A robot's forearm is an open aluminium trough. The cover must close it against spray and make it stiff in torsion: the joint behind it twists it with up to 107 N·m.

Datum: the trough's flat rim, x along the forearm, wrist pivot at x = 590 mm. M3 threads, 6.5 mm deep, lie at (187, 0), (628, 0), (248, ±43), (292, ±43.5), (340, ±43), (388, ±42), (439, ±40.5), (490, ±39.5), (535, ±38.5), (568, ±38) and (614, ±30). Ø4 spring pins stand 6 mm out of the rim at (316, ±43) and (512, ±39); they grip tightly, so think of removal.

From x = 550 to 590, cables rise about 13 mm above the rim. A foam gasket, cut 1.5 mm thick, should end at 1 mm. The outside continues the forearm's rounded sides. 300 a year.

Torsion decides the material. A plastic lid would keep the spray out but add little stiffness, so the cover is cast in A356, like a wall of the forearm. Sand casting suits its long, curved shape at 300 a year; the rim is then faced and the holes are drilled.

The wall is 3.5 mm. The crown stands 17 mm above the trough's rim, which leaves 13.5 mm inside for the cables at the pivot. That is only 0.5 mm over them, less than a sand casting's scatter of about 0.8 mm, so the ends of the stops must be faced at 13.5 mm from this ceiling, not from the outside.

Shear between cover and trough goes through the four pins, in holes 5.5 mm deep. The section encloses roughly 4,000 mm², so 107,000 / 8,000 = 13 N/mm, or about 2.6 kN a pin at 196 mm pitch.

Twenty M3 screws are sunk in Ø6.5 counterbores, with their seats 5 mm above the trough's rim. At (187, 0) that is too high: the outside slopes down to about 4 mm at the head's rear edge, so about a sixth of such a seat would be missing and the head would stand out. That one seat is therefore 3 mm above the rim, about 1 mm under the outside there, which is more than the casting's scatter. It takes an M3 × 8 screw and the others M3 × 10, so that all reach 5 mm into the trough. Four of their holes, near the pins, are tapped M4. An M3 screw passes through, and an M4 screw jacks the cover off. Its tip, about 3.1 mm across, would crush the mouth of the trough's M3 thread, so an M3 × 8 set screw must first be turned down to the end of that thread, where it stands about 1 mm proud for the M4 screw to bear on. Ø6 stops round the screws hold the gasket at 1 mm.

The model, in FreeCAD:

```python
"""Forearm cover. The trough's rim is the plane y = -178 and the outside looks to -y; x is as in the brief, and z runs across the forearm."""

import math
import FreeCAD as App
import Part
from FreeCAD import Vector

FOREARM = 590
GASKET = 1
STOP = {3: 6, 4: 8, 5: 10}  # across the stop round each cover screw, which sets the gasket's squeeze
DRAFT = 1.2
FOREARM_ROWS = (  # left edge x, y; right edge x, y; crest from the right edge; half height; fullness left and right (2 is round)
    (105, 52.5, 105, -52.5, 52.5, 52.5, 2, 2),
    (124, 52.5, 124, -52.5, 52.5, 52.5, 2, 2),
    (160, 52.5, 133, -56, 56, 52.5, 2.1, 2.05),
    (193, 50, 141, -66, 60, 52.5, 2.8, 2.1),
    (210, 22, 148, -80, 56, 52.5, 4.5, 2.2),
    (227, -20, 155, -100, 50, 52.5, 5, 2.2),
    (243, -55, 162, -130, 48, 52.5, 5, 2.3),
    (262, -78, 173, -170, 48, 52.5, 5, 2.5),
    (284, -94, 210, -193, 36, 52.5, 5, 2.9),
    (320, -112, 290, -195, 25, 52, 5, 3.2),
    (380, -128, 375, -195, 23, 50.5, 5, 3.2),
    (450, -140, 450, -195, 23, 48.8, 5, 3.2),
    (530, -153, 530, -195, 23, 47.2, 5, 3.2),
    (FOREARM - 15, -156, FOREARM - 15, -195, 23, 46.8, 5, 3.2),
    (FOREARM, -156, FOREARM, -195, 23, 46.8, 5, 3.2))
FOREARM_RIM, FOREARM_SCREW_SEAT = -178, 5
FOREARM_SCREW_ROWS = ((248, 43), (292, 43.5), (340, 43), (388, 42), (439, 40.5), (490, 39.5), (535, 38.5), (568, 38), (614, 30))
FOREARM_END_SCREWS = (187, 628)
FOREARM_REAR_SEAT = 3  # for the first of these, where the outside slopes down to about 4
FOREARM_COVER_WALL = 3.5
FOREARM_BOSS_R = 5.5
FOREARM_PIN_ROWS, FOREARM_JACK_ROWS = ((316, 43), (512, 39)), FOREARM_SCREW_ROWS[1::5]
CLEAR = {3: 3.4, 4: 4.5, 5: 5.5, 6: 6.6, 12: 13.5}
COUNTERBORE = {3: 6.5, 4: 9, 5: 11, 6: 11}
SHEAR_PIN = {4: (12, 6, 0.7), 8: (20, 10, 1.5)}  # coiled spring pins, ISO 8750, in drilled H12 holes: length, depth in the link, wall
JACK = {3: 4, 5: 7}  # the jacking thread whose core lets a cover screw pass


def both(rows):
    return [(u, s * v) for u, v in rows for s in (1, -1)]


SLOPE = math.tan(math.radians(DRAFT))


def rod(point, r, z0, z1, r1=None):
    """A cylinder or cone at (x, z), between two distances outward from the rim. Its seam faces the nearest side wall."""
    x, z = point
    out = math.degrees(math.atan2(z, x - min(max(x, FOREARM_SCREW_ROWS[0][0]), FOREARM)))
    solid = Part.makeCylinder(r, z1 - z0) if r1 is None else Part.makeCone(r, r1, z1 - z0)
    turn = App.Rotation(Vector(1, 0, 0), 90) * App.Rotation(Vector(0, 0, 1), out)
    solid.Placement = App.Placement(Vector(x, FOREARM_RIM - z0, z), turn)
    return solid


def outward(shape, z):
    """The part of a shape that lies further out than z from the rim."""
    return shape.common(Part.makeBox(800, 100, 200, Vector(0, FOREARM_RIM - z - 100, -100)))


def smooth(rows, count):
    """More rows, on curves that pass through the given ones and never overshoot them."""
    steps = [(math.dist(a[:2], b[:2]) + math.dist(a[2:4], b[2:4])) ** 0.6 for a, b in zip(rows, rows[1:])]
    rates = [[(v - u) / h for u, v in zip(a, b)] for a, b, h in zip(rows, rows[1:], steps)]
    slopes = [rates[0], *([2 * p * q / (p + q) if p * q > 0 else 0 for p, q in zip(a, b)] for a, b in zip(rates, rates[1:])), rates[-1]]
    out = []
    for i in range(count):
        s, k = i * sum(steps) / (count - 1), 0
        while k < len(steps) - 1 and s > steps[k]:
            s, k = s - steps[k], k + 1
        t, h = s / steps[k], steps[k]
        out.append([(1 + 2 * t) * (1 - t) ** 2 * a + t * (1 - t) ** 2 * h * p + t * t * (3 - 2 * t) * b + t * t * (t - 1) * h * q for a, b, p, q in zip(rows[k], rows[k + 1], slopes[k], slopes[k + 1])])
    return out


def spline(points, first, last):
    """A cubic spline through points at parameters 0, 1, 2..., with the full end tangents given."""
    rates, backs = [first], [0]
    for p, q in zip(points, points[2:]):
        f = 1 / (4 - backs[-1])
        rates.append(((q - p) * 3 - rates[-1]) * f)
        backs.append(f)
    slopes = [last]
    for rate, back in zip(rates[::-1], backs[::-1]):
        slopes.append(rate - slopes[-1] * back)
    slopes = slopes[::-1]
    inner = [points[k] * 2 - points[k + 1] + (slopes[k] * 2 + slopes[k + 1]) * (1 / 3) for k in range(1, len(points) - 1)]
    poles = [points[0], points[0] + first * (1 / 3), *inner, points[-1] - last * (1 / 3), points[-1]]
    curve = Part.BSplineCurve()
    curve.buildFromPolesMultsKnots(poles, [4] + [1] * (len(points) - 2) + [4], [float(k) for k in range(len(points))], False, 3)
    return curve.toShape()


def screw_down(points, m, seat):
    """A cover's screw holes, and their counterbores from the seat outward."""
    return [rod(p, CLEAR[m] / 2, 0, seat) for p in points] + [rod(p, COUNTERBORE[m] / 2, seat, seat + 40) for p in points]


def shear_holes(rows, d):
    """For the pins that take the shear between a link and its cast cover: the holes in the cover.
    A coiled pin sits in both without play, and gives by as much as the two patterns differ."""
    length, deep, _ = SHEAR_PIN[d]
    end = length - deep + 0.5
    tip = d / 2 * math.tan(math.radians(20))
    return [rod(p, d / 2, GASKET, end).fuse(rod(p, d / 2, end, end + tip, 0)) for p in both(rows)]


def jack_holes(rows, m, seat):
    """Screw holes beside those pins are tapped larger. A jacking screw there bears on a set screw, which is turned down to the end of the link's thread and stands a little proud, and lifts the cover off the pins."""
    return [rod(p, JACK[m] / 2, 0, seat) for p in both(rows)]


def stops(points, m):
    """One stands under the cover round each screw, and reaches through the gasket to the link."""
    return [rod(p, STOP[m] / 2, 0, GASKET + 0.5) for p in points]


FOREARM_HOLES = [*both(FOREARM_SCREW_ROWS), *((x, 0) for x in FOREARM_END_SCREWS)]


def forearm_arch(ax, ay, bx, by, crest, half, n_left, n_right):
    """The upper half of an upright section, from the left edge to the right. Flat flanks lean in by the draft."""
    a, b = Vector(ax, ay, 0), Vector(bx, by, 0)
    way = (a - b) * (1 / (a - b).Length)
    top, quarters, lean = b + way * crest, [], SLOPE * min(n_left - 2, 1.5)
    for reach, n in (((a - top).Length, n_left), (-crest, n_right)):
        unit = [(math.cos(k * math.pi / 400) ** (2 / n) if k < 200 else 0, math.sin(k * math.pi / 400) ** (2 / n)) for k in range(201)]
        fine = [top + way * ((reach - math.copysign(lean * half * s, reach)) * c) + Vector(0, 0, half * s) for c, s in unit]
        run = [0]
        for p, q in zip(fine, fine[1:]):
            run.append(run[-1] + (q - p).Length)
        quarter = [fine[0]]
        for k in range(1, 7):
            s = run[-1] * k / 7
            i = max(j for j in range(len(run)) if run[j] <= s)
            quarter.append(fine[i] + (fine[i + 1] - fine[i]) * ((s - run[i]) / (run[i + 1] - run[i])))
        quarters.append(quarter + [fine[-1]])
    points = quarters[0] + quarters[1][-2::-1]
    ways = []
    for up, p, q in ((1, *points[:2]), (-1, *points[-2:])):
        tangent = Vector(0, 0, up) - way * lean
        ways.append(tangent * ((p - q).Length / tangent.Length))
    return spline(points, *ways)


def forearm_skin(wall=0):
    rows = smooth(FOREARM_ROWS, 30)
    if wall:
        near = [(rows[max(k - 1, 0)], rows[min(k + 1, len(rows) - 1)]) for k in range(len(rows))]

        def inward(p, q, i):
            v = Vector(q[i + 1] - p[i + 1], p[i] - q[i], 0)
            return v * (wall / v.Length)

        inner = []
        for r, (p, q) in zip(rows, near):
            u, v = inward(p, q, 0), inward(p, q, 2)
            inner.append([r[0] + u.x, r[1] + u.y, r[2] - v.x, r[3] - v.y, r[4] - wall, r[5] - wall, *r[6:]])
        rows = inner
        rows[-1][0] = rows[-1][2] = FOREARM
    arches = [forearm_arch(*row) for row in rows]
    wires = [Part.Wire([arch, arch.mirror(Vector(0, 0, 0), Vector(0, 0, 1))]) for arch in arches]
    body = Part.makeLoft(wires, True, False, False, 8)
    last = arches[-1]
    chord = Part.makeLine(last.Vertexes[-1].Point, last.Vertexes[0].Point)
    end = Part.Face(Part.Wire([last, chord])).revolve(Vector(FOREARM, 0, 0), Vector(0, 1, 0), 180)
    return body.fuse(end)


def forearm_cover_room():
    room = outward(forearm_skin(FOREARM_COVER_WALL), -3)
    return room.cut([rod(p, FOREARM_BOSS_R + 0.7, -5, 20, FOREARM_BOSS_R + 1.7) for p in FOREARM_HOLES + both(FOREARM_PIN_ROWS)])


def make_forearm_cover():
    cover = outward(forearm_skin(), GASKET)
    cover = cover.cut(forearm_cover_room())
    cover = cover.fuse(stops(FOREARM_HOLES, 3))
    rear = (FOREARM_END_SCREWS[0], 0)
    cover = cover.cut(screw_down([p for p in FOREARM_HOLES if p != rear], 3, FOREARM_SCREW_SEAT)
                      + screw_down([rear], 3, FOREARM_REAR_SEAT))
    cover = cover.cut(jack_holes(FOREARM_JACK_ROWS, 3, FOREARM_SCREW_SEAT) + shear_holes(FOREARM_PIN_ROWS, 4))
    return cover.removeSplitter()


result = make_forearm_cover()
Part.show(result)
```
